- Carries a scanning sensor at the front of an outdoor robot, on its 2 mm aluminium deck.
- Datum: sensor axis at the deck's top face.
- The sensor's 110 mm square base must sit 52 mm up, so that it sees over the bodywork. It takes four M4 screws from above, at ±46 mm both ways. A 16 mm plug points down from its centre.
- The cable enters the deck by a grommet with a 48 mm flange, 22.5 mm behind the axis.
- The deck has four M3 threads, 28.5 mm ahead of and 33.5 mm behind the axis, 90 mm to each side.
- A guard post has its flat front face 65 mm behind the axis. Two M5 screws come forward through it, 36 mm up and 62 mm to each side.
- The deck's front edge is 64 mm ahead of the axis.
- Load: 0.9 kg of sensor at 3 g. Rain.
- 120 a year.

The plug and grommet sit under the sensor, so the support has to be hollow. It is a box folded from one laser-cut blank of 2 mm 5052: a top of 125 × 164 mm, four walls and a 15 mm foot along each side. Four folds replace any joint between top and walls, two more turn the feet, and the corners are welded shut against rain.

The load is small: 27 N about 100 mm up makes 2.7 N m, or at worst 44 N across the screw rows 62 mm apart. M3 screws through the feet are ample, and a screwdriver reaches them from above.

Front and rear walls go down to the deck. The feet turn outward and are 2.2 mm shorter at each end, like the side walls they hang on, which leaves the corners open for the weld. The rear wall lies flat on the guard post and has two M5 clinch nuts, which joins both into one stiff box. The top has four M4 clinch nuts and a 24 mm hole for the plug.

CAD program (CadQuery, mm):

```python
"""Lidar pedestal.

The origin is the robot's, on the floor between the wheels, with the front toward -x and z up.
The sensor's axis is at x = -344, y = 0, and the deck's top face at z = 410.
"""

import cadquery as cq


def corners(x, y):
    return [(i * x, j * y) for i in (-1, 1) for j in (-1, 1)]


CLEAR = {3: 3.4, 4: 4.5, 5: 5.5, 6: 6.6, 8: 9}  # ISO 273 clearance holes
CLINCH_HOLE = {3: 4.2, 4: 5.4, 5: 6.4, 6: 8.7}
LIGHT_SHEET = 2
HULL_X = 406
DECK_Z = 410
PEDESTAL_REAR, PEDESTAL_Y, PEDESTAL_Z, PEDESTAL_FOOT, PEDESTAL_HOLES = -279, 82, 462, 15, corners(31, 90)
PEDESTAL_X = (PEDESTAL_REAR - HULL_X + 2) / 2
LIDAR_HOLES = corners(46, 46)
LIDAR_AT = (-344, 0, PEDESTAL_Z)
TIE_HOLES = [(y, 446) for y in (-62, 62)]  # make one stiff box of post and pedestal

GAP = 0.2  # open corners for a weld
INNER_R, OUTER_R = LIGHT_SHEET, 2 * LIGHT_SHEET

half = PEDESTAL_REAR - PEDESTAL_X
foot_z, foot_half = DECK_Z + LIGHT_SHEET, half - LIGHT_SHEET - GAP
wall_half = PEDESTAL_Y - LIGHT_SHEET - GAP
foot_y = PEDESTAL_Y + PEDESTAL_FOOT
inner_x, inner_y, inner_z = half - LIGHT_SHEET, PEDESTAL_Y - LIGHT_SHEET, PEDESTAL_Z - LIGHT_SHEET


def bend_at(*heights):
    """Picks the edges at these heights, without the tips of the feet."""
    return lambda e: abs(e.Center().y) < PEDESTAL_Y + 1 and any(abs(e.Center().z - z) < 1e-3 for z in heights)


# Top, side walls and feet
sides = (
    cq.Workplane("YZ", origin=(PEDESTAL_X, 0, 0))
    .polyline([
        (-foot_y, DECK_Z), (-foot_y, foot_z), (-PEDESTAL_Y, foot_z), (-PEDESTAL_Y, PEDESTAL_Z),
        (PEDESTAL_Y, PEDESTAL_Z), (PEDESTAL_Y, foot_z), (foot_y, foot_z), (foot_y, DECK_Z),
        (inner_y, DECK_Z), (inner_y, inner_z), (-inner_y, inner_z), (-inner_y, DECK_Z),
    ])
    .close()
    .extrude(foot_half, both=True)
)
sides = sides.edges("|X").filter(bend_at(foot_z, inner_z)).fillet(INNER_R)
sides = sides.edges("|X").filter(bend_at(DECK_Z, PEDESTAL_Z)).fillet(OUTER_R)

# Top, front and rear walls
ends = (
    cq.Workplane("XZ", origin=(PEDESTAL_X, 0, 0))
    .polyline([
        (-half, DECK_Z), (-half, PEDESTAL_Z), (half, PEDESTAL_Z), (half, DECK_Z),
        (inner_x, DECK_Z), (inner_x, inner_z), (-inner_x, inner_z), (-inner_x, DECK_Z),
    ])
    .close()
    .extrude(wall_half, both=True)
)
ends = ends.edges("|Y").filter(bend_at(inner_z)).fillet(INNER_R)
ends = ends.edges("|Y").filter(bend_at(PEDESTAL_Z)).fillet(OUTER_R)

# The top bends are only as long as the flat between them
bend_plane = cq.Workplane("XY", origin=(PEDESTAL_X, 0, PEDESTAL_Z - OUTER_R))
sides = sides.cut(bend_plane.rarray(2 * half, 1, 2, 1).rect(2 * OUTER_R, 3 * PEDESTAL_Y).extrude(2 * OUTER_R))
ends = ends.cut(bend_plane.rarray(1, 2 * PEDESTAL_Y, 1, 2).rect(3 * half, 2 * OUTER_R).extrude(2 * OUTER_R))

pedestal = (
    sides.union(ends)
    .copyWorkplane(cq.Workplane("XY", origin=(PEDESTAL_X, 0, foot_z)))
    .pushPoints(PEDESTAL_HOLES)
    .hole(CLEAR[3], LIGHT_SHEET)
    .copyWorkplane(cq.Workplane("XY", origin=LIDAR_AT))
    .pushPoints(LIDAR_HOLES)
    .hole(CLINCH_HOLE[4], LIGHT_SHEET)
    .copyWorkplane(cq.Workplane("YZ", origin=(PEDESTAL_REAR, 0, 0)))
    .pushPoints(TIE_HOLES)
    .hole(CLINCH_HOLE[5], LIGHT_SHEET)
    .copyWorkplane(cq.Workplane("XY", origin=LIDAR_AT))
    .pushPoints([(0, 0)])
    .hole(24, 12)  # the lidar's plug passes here
)

result = pedestal
```
